Needed: 200 forearms a year for a desktop robot arm, each turned by the elbow servo and carrying the wrist servo. From the elbow axis (along y, forearm toward -x), the elbow servo's two 19.2 mm horns have outer faces at y = ±18.3 and four M3 threads each on a 14 mm circle; the head of the +y horn's centre screw, 5.6 mm across, stands 0.8 mm out of its face. The wrist servo's axis is parallel at x = -134.9, z = 5.2; its case, 24.7 mm high and 32 wide, or 34.2 over the raised strip, 14 mm high, along the middle of each side, reaches back to x = -99.8 and has screw holes at z = 5.2 ± 10.25, at x = -105.9 on the +y side and -102.15 on the other. A sleeve will slide over the end from the front and close the seat's top. When the arm folds, the upper link's top face lies 16 mm below the elbow axis, and a flat cable of three 1.5 mm wires must run along the -y side. Either servo can stall at 2.94 N m.

The forearm bends up and down, so I print it lying flat in PLA, with its layers along its length. It is 24 mm high, which leaves about 4 mm over the folded upper link.

The elbow end is a fork, 35.2 mm wide inside, with slots for the horns and eight M3 screws. Its -y tip is thinned to 6.2 mm to give the cable's loop room, and the same arm is scalloped on both edges for the servo's wires.

Between the joints an eye saves plastic and leaves two rails, 7.5 mm wide and 21 high at the narrowest. At stall they see 2,940 / (2 × 7.5 × 21² / 6) = 2.7 MPa, taken as solid.

The far end is an open seat that holds the last 17 mm of the servo's case. Its cheeks end at z = 9, so the sleeve can close round the rest, and two of the servo's M2 screws pass through them. Ribs under the case press it up against the sleeve. A clip on the side holds the cable.

The part in FreeCAD (millimetres):

```python
"""Forearm."""

import math

import FreeCAD as App
import Part
from FreeCAD import Vector

TILT_X, TILT_Z = -134.9, 5.2
SERVO_TAIL = 35.1
SERVO_W = 24.7
SERVO_DECK = 16
SERVO_STRIP = 17.1
STRIP_W = 14
MOUNT_Y = 10.25
MOUNT_DRIVEN = 29
MOUNT_IDLER = 32.75
HORN_D = 19.2
HORN_FACE = 18.3
HORN_PCD = 14
FIT, SNUG, LEAD_IN = 0.15, 0.1, 0.5  # play a side to slide and to push, chamfer
POCKET_HALF = SERVO_DECK + SNUG  # a servo's pocket, across its screws
CRUSH_D, CRUSH, CRUSH_SPREAD, CRUSH_RAMP = 3, 0.05, 8, 2  # ribs that grip a servo, so that its case can't rock under torque
ARM_R, FORK_GAP = 12, 17.6  # a fork's end radius, and its inner faces from the middle
FORK_SEAT, GROOVE_W, GROOVE_Z = 21.3, 5.8, 19.4  # the horn screws' seat; the groove that passes the centre screw
SCALLOP_X, SCALLOP_R, SCALLOP_DEPTH, SCALLOP_L = 12, 8, 2.8, 8  # where a fork passes its servo's wires at the ends of travel
M3_CLEAR = 3.2
M3_BORE = 6
M2_CLEAR, M2_BORE, M2_SEAT = 2.2, 4.4, 18  # the seat of the screws' heads, from the servo's middle
CLIP_W = 11.6
CLIP_H = 3.7
CLIP_WAY = (6.4, 2.2)
CLIP_GAP = 1.8
WEB_BULGE = 7  # the web between a link's two openings is rounded from face to face
FAR = 150  # a cut that goes right through
FORE_PLAN = [(-41, 30.2), (-50.5, 26.5), (-90.5, 24.5)]
FORE_END, FORE_SEAT_Y, FORE_R = -116.5, 23, 5
FORE_TIP_Y, FORE_RAMP = 23.8, (-2.5, -8)
FORE_SLOT, FORE_EYE, FORE_EYE_Y = (-34, -55.5), (-63.5, -90, -95.5), 15.5
FORE_CLIP_X, FORE_CHEEK_Z = -16.8, 9
X, Y, Z = Vector(1, 0, 0), Vector(0, 1, 0), Vector(0, 0, 1)


def frame(origin, x_dir, z_dir):
    return App.Placement(origin, App.Rotation(x_dir, z_dir.cross(x_dir), z_dir))


def pos(x, y, z):
    return App.Placement(Vector(x, y, z), App.Rotation())


def placed(shape, placement):
    return shape.transformed(placement.toMatrix())


SEAT = frame(Vector(TILT_X, 0, TILT_Z), X, Y)  # the servo in the link that carries it
FORK = frame(Vector(0, 0, 0), X * -1, Y)  # the pair of horns in the link that it drives, x toward the fork's root
FLIP = App.Placement(Vector(0, 0, 0), App.Rotation(X, 180))
HORN_HOLES = [(HORN_PCD / 2 * math.cos(math.radians(a)), HORN_PCD / 2 * math.sin(math.radians(a))) for a in range(45, 360, 90)]
DRIVEN_SCREWS = [pos(MOUNT_DRIVEN, y, M2_SEAT) for y in (-MOUNT_Y, MOUNT_Y)]
IDLER_SCREWS = [FLIP * pos(MOUNT_IDLER, y, M2_SEAT) for y in (-MOUNT_Y, MOUNT_Y)]
CLIP = frame(Vector(FORE_CLIP_X, -FORE_PLAN[0][1], 0), X * -1, Y * -1)  # x along the cable, z out of the face


def block(x, y, z):
    """A box between limits; a single number stands for that much to either side."""
    spans = [sorted(v) if isinstance(v, tuple) else (-v, v) for v in (x, y, z)]
    return Part.makeBox(*(high - low for low, high in spans), Vector(*(low for low, _ in spans)))


def both_sides(half):
    """An outline that is symmetric about its first axis, from the points on one side."""
    return [*half, *((u, -v) for u, v in reversed(half) if v)]


def prism(points, along):
    """A polygon extruded by a vector to either side."""
    face = Part.Face(Part.makePolygon([*points, points[0]]))
    return face.translated(along * -1).extrude(along * 2)


def round_end(r, end):
    """An outline that is round about the origin and square at x = end."""
    arc = Part.Arc(Vector(0, -r, 0), Vector(r, 0, 0), Vector(0, r, 0)).toShape()
    sides = Part.makePolygon([Vector(0, r, 0), Vector(end, r, 0), Vector(end, -r, 0), Vector(0, -r, 0)])
    return Part.Wire([arc, *sides.Edges])


def teardrop(d, angle, length):
    """A bore along +z whose roof, toward angle, prints without support."""
    r = d / 2
    arc = Part.Arc(Vector(r * 0.8, r * 0.6, 0), Vector(-r, 0, 0), Vector(r * 0.8, -r * 0.6, 0)).toShape()
    roof = Part.makePolygon([
        Vector(r * 0.8, -r * 0.6, 0),
        Vector(r * 1.25, -r * 0.15, 0),
        Vector(r * 1.25, r * 0.15, 0),
        Vector(r * 0.8, r * 0.6, 0),
    ])
    bore = Part.Face(Part.Wire([arc, *roof.Edges])).extrude(Z * length)
    return bore.rotated(Vector(0, 0, 0), Z, angle)


def screw_way(clear, bore, grip, angle):
    """Clearance hole below z = 0 and counterbore above it."""
    hole = Part.makeCylinder(clear / 2, grip, Vector(0, 0, -grip))
    return teardrop(bore, angle, FAR / 3).fuse(hole)


def servo_room(mouth, angles):
    """The pocket for a servo, with channels for its strips, a lead-in at x = mouth and the ways for its screws."""
    half = SERVO_W / 2 + FIT
    length = (-SERVO_TAIL, SERVO_TAIL + FIT)
    pocket = block(length, half, POCKET_HALF)
    parts = [block(length, STRIP_W / 2 + 2 * FIT, SERVO_STRIP + 2 * FIT)]
    sections = []
    for x, more in ((mouth - LEAD_IN, 2 * LEAD_IN), (mouth + LEAD_IN, 0)):
        y, z = half + more, POCKET_HALF + more
        sections.append(Part.makePolygon([Vector(x, -y, -z), Vector(x, y, -z), Vector(x, y, z), Vector(x, -y, z), Vector(x, -y, -z)]))
    parts.append(Part.makeLoft(sections, True, True))
    for places, angle in zip((DRIVEN_SCREWS, IDLER_SCREWS), angles):
        for place in places:
            parts.append(placed(screw_way(M2_CLEAR, M2_BORE, M2_SEAT - SERVO_DECK, angle), place))
    return pocket.multiFuse(parts)


def crush_ribs(start, end, y):
    """Two ribs along x for the face at that y, which they grip from outside; both their ends are ramps."""
    r = CRUSH_D / 2
    points = [(start, 0), (start, r - 2 * FIT), (start + CRUSH_RAMP, r), (end - CRUSH_RAMP, r), (end, r - 2 * FIT), (end, 0), (start, 0)]
    profile = Part.Face(Part.makePolygon([Vector(u, v, 0) for u, v in points]))
    rib = profile.revolve(Vector(0, 0, 0), X, 360)
    return [rib.translated(Vector(0, y + r - CRUSH, side * CRUSH_SPREAD)) for side in (-1, 1)]


def horn_room(angle):
    """What a fork gives up to its horns: a pilot slot with a lead-in on each side, the centre screw's groove, eight screw ways, scallops for the wires."""
    reach = ARM_R + 1
    slot = Part.Face(round_end(HORN_D / 2 + FIT, -reach)).translated(Z * (-2 * HORN_FACE)).extrude(Z * (4 * HORN_FACE))
    side_view = both_sides([(reach, HORN_FACE), (-HORN_D / 2 - LEAD_IN, HORN_FACE), (-reach, HORN_FACE + 2 * LEAD_IN)])
    pilot = slot.common(prism([Vector(u, 0, v) for u, v in side_view], Y * reach))
    narrowing = (GROOVE_Z - HORN_FACE) * math.tan(math.radians(30))
    groove = Part.makeLoft([
        round_end(GROOVE_W / 2, -reach).translated(Z * HORN_FACE),
        round_end(GROOVE_W / 2 - narrowing, -reach).translated(Z * GROOVE_Z),
    ], True, True)
    parts = [groove, Part.makeCylinder(M3_CLEAR / 2, FAR / 3)]
    for side in (-1, 1):
        scallop = Part.makeCone(SCALLOP_R, SCALLOP_R - SCALLOP_DEPTH - FIT, SCALLOP_L)
        place = pos(SCALLOP_X, side * (ARM_R + SCALLOP_R - SCALLOP_DEPTH), FORK_GAP - LEAD_IN)
        parts.append(placed(scallop, FLIP * place))
    for side, turn in ((App.Placement(), 1), (FLIP, -1)):
        for x, y in HORN_HOLES:
            way = screw_way(M3_CLEAR, M3_BORE, FORK_SEAT - FORK_GAP, turn * angle)
            parts.append(placed(way, side * pos(x, y, FORK_SEAT)))
    return pilot.multiFuse(parts)


def cable_clip(length, root=1.5):
    """Two hooks that face each other over a flat bus cable."""
    w, way, gap = CLIP_W / 2, CLIP_WAY[0] / 2, CLIP_GAP / 2
    half = [(w, -root), (w, CLIP_H - 1), (w - 1, CLIP_H), (gap, CLIP_H), (gap, CLIP_WAY[1]), (way, CLIP_WAY[1]), (way, 0)]
    section = [*half, *((-u, v) for u, v in reversed(half))]
    clip = prism([Vector(0, u, v) for u, v in section], X * (length / 2))
    end = length / 2
    side = [(-end, -CLIP_H), (end, -CLIP_H), (end, CLIP_H - 0.6), (end - 0.6, CLIP_H), (0.6 - end, CLIP_H), (-end, CLIP_H - 0.6)]
    return clip.common(prism([Vector(u, 0, v) for u, v in side], Y * CLIP_W))


def opening(tip, widest, end, half):
    """An upright way through a link: straight from end to widest, then half an ellipse to its tip, where the web bulges into it."""
    back = 1 if end > tip else -1
    ellipse = Part.Ellipse(Vector(widest, 0, 0), abs(tip - widest), half)
    start = back * math.pi / 2
    arc = Part.ArcOfEllipse(ellipse, start, start + math.pi).toShape()
    far, y = widest + back * FAR, back * half
    sides = Part.makePolygon([Vector(widest, -y, 0), Vector(far, -y, 0), Vector(far, y, 0), Vector(widest, y, 0)])
    outline = Part.Wire([arc, *sides.Edges])
    way = Part.makeLoft([outline.translated(Vector(back * bulge, 0, z)) for bulge, z in ((0, -ARM_R), (WEB_BULGE, 0), (0, ARM_R))], True)
    return way.common(block((tip - back, end), FAR, FAR))


def arm_side(end):
    """A link seen from the side: round about its joint, square at x = end."""
    side = Part.Face(round_end(ARM_R, end)).translated(Z * (-FAR / 3)).extrude(Z * (2 * FAR / 3))
    return side.rotated(Vector(0, 0, 0), X, 90)


def side_edges(part, beyond, end):
    """The edges round a link's two sides, less the upright ones and those of its square end."""
    return [e for e in part.Edges if abs(e.CenterOfMass.y) > beyond and abs(e.CenterOfMass.x - end) > 0.01
            and (isinstance(e.Curve, Part.Circle) or e.BoundBox.ZLength < 0.01 < e.BoundBox.XLength)]


def fore_seat(length):
    """The forearm's end that the sleeve slides over, with the servo above it."""
    seat = block((FORE_END, FORE_END + length), FORE_SEAT_Y, (-ARM_R, FORE_CHEEK_Z))
    seat = seat.makeFillet(FORE_R - 1, [e for e in seat.Edges if abs(e.CenterOfMass.y) > FORE_SEAT_Y - 0.01 and e.CenterOfMass.z < 0.01 - ARM_R])
    return seat.makeChamfer(LEAD_IN, [e for e in seat.Edges if e.BoundBox.XMax < FORE_END + 0.01])


neck = FORE_PLAN[-1][0]
plan = both_sides([(2 * ARM_R, FORE_PLAN[0][1]), *FORE_PLAN])
arm = prism([Vector(x, y, 0) for x, y in plan], Z * (2 * ARM_R)).common(arm_side(neck)).Solids[0]
arm = arm.makeFillet(FORE_R, side_edges(arm, FORK_GAP, neck))

# the near tip is thinned for the cable's loop
thinning = [
    (FORE_RAMP[0], -FORE_TIP_Y),
    (FORE_RAMP[0], -FORK_GAP),
    (2 * ARM_R, -FORK_GAP),
    (2 * ARM_R, -FAR / 3),
    (FORE_RAMP[1], -FAR / 3),
    (FORE_RAMP[1], -FORE_PLAN[0][1]),
]
arm = arm.cut(prism([Vector(x, y, 0) for x, y in thinning], Z * (2 * ARM_R)))
tip = arm_side(FORE_RAMP[1]).common(block(FAR, (-FORE_TIP_Y, 0), FAR)).Solids[0]
tip = tip.makeFillet(2.5, side_edges(tip, FORK_GAP, FORE_RAMP[1]))
arm = arm.fuse(tip)
arm = arm.fuse(fore_seat(neck - FORE_END))

arm = arm.cut(opening(FORE_SLOT[1], FORE_SLOT[0], 2 * ARM_R, FORK_GAP))
arm = arm.cut(opening(*FORE_EYE, FORE_EYE_Y))
arm = arm.cut(placed(servo_room(FORE_END - TILT_X, (-90, 90)), SEAT))
for rib in crush_ribs(FORE_END - TILT_X + 1, SERVO_TAIL, SERVO_W / 2):
    arm = arm.fuse(placed(rib, SEAT))
arm = arm.cut(placed(horn_room(90), FORK))
arm = arm.fuse(placed(cable_clip(10), CLIP))

result = arm.removeSplitter()
Part.show(result)
```
